- Removable cover for the service opening in each side of an incubator's plinth; 600 a year.
- Datum: the opening's vertical centreline, 145 mm above the floor. Sizes are horizontal, then vertical.
- Threaded M4 holes in the skirt: (±185, −88) and (±185, +92).
- The openings reach ±170 sideways. One runs from −55 to +81, the other from −65 to the skirt's top edge at +110, under an overhanging cabinet.
- Flat skirt available: ±220 by ±110.
- It must let warm air out of the compressor space through at least 3,500 mm², within a field 190 × 80 centred on (24, 42). On one side a hood is joined on round that field.
- A 12 mm test finger must not enter.
- Laboratory air, wiped with water.

A flat cover with no mechanical load needs only enough stiffness to lie flat between four screws. I use 1.5 mm DC01 sheet, laser-cut and powder-coated, with no bends.

At 400 × 214 mm it overlaps the openings by 30 mm at each end. It stops 3 mm short of the skirt's top edge, where the cabinet overhangs the gap. The holes are 4.8 mm for M4 screws, so small errors between panel and skirt don't matter.

The vent is a row of 14 upright slots, 6 × 50 mm, at 12 mm pitch. Each opens about 292 mm², 4,090 mm² in all. Their 6 mm width keeps the test finger out, and the bars between them are as wide as the slots. The row measures 162 × 50 mm, so the hood can be joined on clear of it. One pattern serves both sides.

CAD program (FreeCAD, mm):

```python
"""Side panel."""

import FreeCAD as App
import Part
from FreeCAD import Vector


def grid(us, vs, centre=(0, 0)):
    return [(centre[0] + u, centre[1] + v) for v in vs for u in us]


def row(count, pitch):
    return [(k - (count - 1) / 2) * pitch for k in range(count)]


SIDE_PANEL = (400, 214)
SIDE_HOLES = grid((-185, 185), (-88, 92))
HOOD_AT = (-24, 42)
SHEET = 1.5
CLEAR = 4.8


def holes(d, points, reach=10):
    return [Part.makeCylinder(d / 2, 2 * reach, Vector(x, y, -reach)) for x, y in points]


def plate(size, r, t):
    box = Part.makeBox(size[0], size[1], t, Vector(-size[0] / 2, -size[1] / 2, 0))
    corners = [e for e in box.Edges if e.BoundBox.ZLength > t / 2]
    return box.makeFillet(r, corners)


def slots(size, points, reach=10):
    """Upright slots with round ends, size = (width, overall height)."""
    r = size[0] / 2
    end = size[1] / 2
    c = end - r
    a, b = Vector(r, -c, -reach), Vector(r, c, -reach)
    d, e = Vector(-r, c, -reach), Vector(-r, -c, -reach)
    outline = Part.Wire([
        Part.LineSegment(a, b).toShape(),
        Part.Arc(b, Vector(0, end, -reach), d).toShape(),
        Part.LineSegment(d, e).toShape(),
        Part.Arc(e, Vector(0, -end, -reach), a).toShape(),
    ])
    slot = Part.Face(outline).extrude(Vector(0, 0, 2 * reach))
    return [slot.translated(Vector(x, y, 0)) for x, y in points]


panel = plate(SIDE_PANEL, 2, SHEET)
panel = panel.cut(holes(CLEAR, SIDE_HOLES))
panel = panel.cut(slots((6, 50), grid(row(14, 12), (0,), (-HOOD_AT[0], HOOD_AT[1]))))  # vent

result = panel
Part.show(result)
```
